- The top plate of a robot's welded base box. It passes the robot's load into four walls, 20 mm thick and 510 mm square outside.
- Datum: the centre of the top face.
- On top sits a welded seat ring, 470 mm outside and 400 inside. Its sixteen M12 screws, on a 428 mm circle, reach 3 mm below the ring.
- A cable tube of 80 mm passes the centre. Its flange has four M6 screws on a 108 mm circle.
- Four M20 socket screws with 30 mm heads are fitted from above at (±205, ±205).
- Waist grease must drain 150 mm from the centre, at (0, 150). The wall on that side, at +y, has a hatch through which the drain is reached from below.
- Loads: about 10 kN m of tilt at rest, more in a stop, and 7.8 kN m of torque.
- 120 a year.

The load wants a short way from ring to walls. The ring's edge, at 235 mm radius, meets the walls' inner faces at the middle of each side, so a flat 20 mm plate of S235 is enough there. It is laser-cut to 510 mm square, and the fitted and threaded holes are machined.

The centre bore is 80.08 mm with a chamfer, so it centres the cable tube. The M6 threads around it are blind, which leaves no path for grease into the box.

Sixteen 16 mm holes lie under the ring's threads. The tap and the screw tips run out into them instead of striking the plate. Four 40 mm holes pass the M20 heads with 5 mm all round. The drain is threaded M10 for a plug.

Four 7 mm holes hold the plate down for machining.

The part in CadQuery (millimetres):

```python
"""Deck. The origin is the centre of the underside; the top face, the brief's datum, lies on z = 20."""

import math
import cadquery as cq

PLAY = 0.04
PLATE_T = 20
CORNER_BOLTS, CORNER_WAY = [(205, 205)], 40  # the M20 screws inside the walls' corners, and the holes that pass their heads
DRAIN_AT = (0, 150)
RING_SCREWS_RELIEF = 16  # holes in the deck under the seat ring's threads, into which the tap and the screws run out
BASE = 510
WAIST_CIRCLE = 428
TUBE_D = 80
TUBE_CIRCLE = 108
PITCH = {3: 0.5, 4: 0.7, 5: 0.8, 6: 1, 8: 1.25, 10: 1.5, 12: 1.75, 16: 2, 20: 2.5}
CORE = {3: 2.5, 4: 3.3, 5: 4.2, 6: 5, 8: 6.8, 10: 8.5, 12: 10.2, 16: 14, 20: 17.5}
TOOLING = 7  # holes by which a plate is screwed to the gantry's table, or a weldment to its fixture


def polar(r, angle):
    return r * math.cos(math.radians(angle)), r * math.sin(math.radians(angle))


def ring(d, count, start=0):
    return [polar(d / 2, start + 360 * k / count) for k in range(count)]


def corners(points):
    return [(a * x, b * y) for a in (-1, 1) for b in (-1, 1) for x, y in points]


def tapped(part, m, depth, at):
    """Blind threads from the workplane to depth, drilled three pitches deeper."""
    part = part.pushPoints(at).hole(m, depth)
    return part.pushPoints(at).hole(CORE[m], depth + 3 * PITCH[m])


RING_TOOLING = ring(WAIST_CIRCLE + 12, 4)
RING_SCREWS = ring(WAIST_CIRCLE, 16, 11.25)

deck = (
    cq.Workplane("XY")
    .box(BASE, BASE, PLATE_T, centered=(True, True, False))
    .faces(">Z")
    .workplane()
    .hole(TUBE_D + 2 * PLAY)  # centres the cable tube under its seal
    .faces(">Z")
    .edges("%CIRCLE")
    .chamfer(1)
    .faces(">Z")
    .workplane(origin=(0, 0, PLATE_T))
    .pushPoints(corners(CORNER_BOLTS))
    .hole(CORNER_WAY)
    .pushPoints(RING_SCREWS)
    .hole(RING_SCREWS_RELIEF)
    .pushPoints([DRAIN_AT])
    .hole(10)  # the waist's grease drains here, and is reached through the hatch
)
deck = tapped(deck, 6, 12, ring(TUBE_CIRCLE, 4, 45))
deck = deck.pushPoints(RING_TOOLING).hole(TOOLING)

result = deck
```
